- A worker steers a hanging stone by a twist grip. This axle carries the grip and stands out from a valve's port plate.
- Datum: the port plate's outer face. The plate is 10 mm thick.
- Air ports: three 16 mm holes in the plate on a 21 mm radius. Nothing behind the plate may cover them.
- Grip sleeve: 160 mm long with the 6 mm valve disc welded to its inner end, 25 mm outside, 16 mm bore, turns on the axle and must not be pinched by the washer that retains it.
- Behind the plate: a sprung air-limiting cup slides on an M6 shoulder screw held by the axle. The cup's rest position is 19 mm behind the datum, against the axle's end.
- Load: 150 N sideways at the grip's outer end.
- Damp air with fine dust. One per product, 40 yearly.

The ports decide how the axle is held. Their inner edges are 13 mm from the axis. An M16 nut reaches 13.9 mm at its corners and would lap them; a thin M12 nut reaches 10.4 mm. So the 16 mm axle steps down to a 12 mm foot, drawn against the plate by its shoulder.

The foot is 19 mm long and its end is the cup's stop. A blind M6 hole there takes the cup's screw. The first 8 mm stay plain, so the plate bears on a smooth shank for most of its 10 mm.

At the shoulder, 150 N × 160 mm over the foot's 170 mm³ gives about 141 MPa. C45 carries that.

The outer part is 160.3 mm long. The end washer, held by an M8 screw, seats on the axle and leaves the sleeve 0.3 mm free. The piece is turned from bright bar, ground where the sleeve runs, and nickel-plated against damp.

The part in FreeCAD (millimetres):

```python
"""Grip axle. Its foot passes through the port plate and is drawn tight by a thin nut."""

import FreeCAD as App
import Part
from FreeCAD import Vector

BLIND_TAP, BLIND_DRILL = 13, 15  # depths of the M6 thread and of its drill, from the foot's end
TWIST_L = 160
TWIST_FLOAT = 0.3
AXLE_D = 16
AXLE_FOOT = 12
AXLE_FOOT_L = 19
DOWN = Vector(0, 0, -1)
UP = Vector(0, 0, 1)


def bore(d, depth, place, direction):
    """A hole's cylinder, from its place along its direction."""
    return Part.makeCylinder(d / 2, depth, place, direction)


AXLE_L = TWIST_L + TWIST_FLOAT  # the end washer seats on the axle and leaves the grip free
LIMITER = Vector(0, 0, -AXLE_FOOT_L)
TOP = Vector(0, 0, AXLE_L)

r, foot = AXLE_D / 2 - 0.05, AXLE_FOOT / 2
axle = Part.makeCone(foot - 1.2, foot, 1.2, LIMITER).multiFuse([
    Part.makeCylinder(foot, AXLE_FOOT_L - 1.2, Vector(0, 0, 1.2 - AXLE_FOOT_L)),
    Part.makeCylinder(r, AXLE_L - 0.5),
    Part.makeCone(r, r - 0.5, 0.5, Vector(0, 0, AXLE_L - 0.5)),
]).removeSplitter()

axle = axle.cut(bore(8, 17, TOP, DOWN))  # M8
axle = axle.cut(bore(6.8, 22, TOP, DOWN))
axle = axle.cut(bore(6, BLIND_TAP, LIMITER, UP))
axle = axle.cut(bore(5, BLIND_DRILL, LIMITER, UP))

result = axle.removeSplitter()
Part.show(result)
```
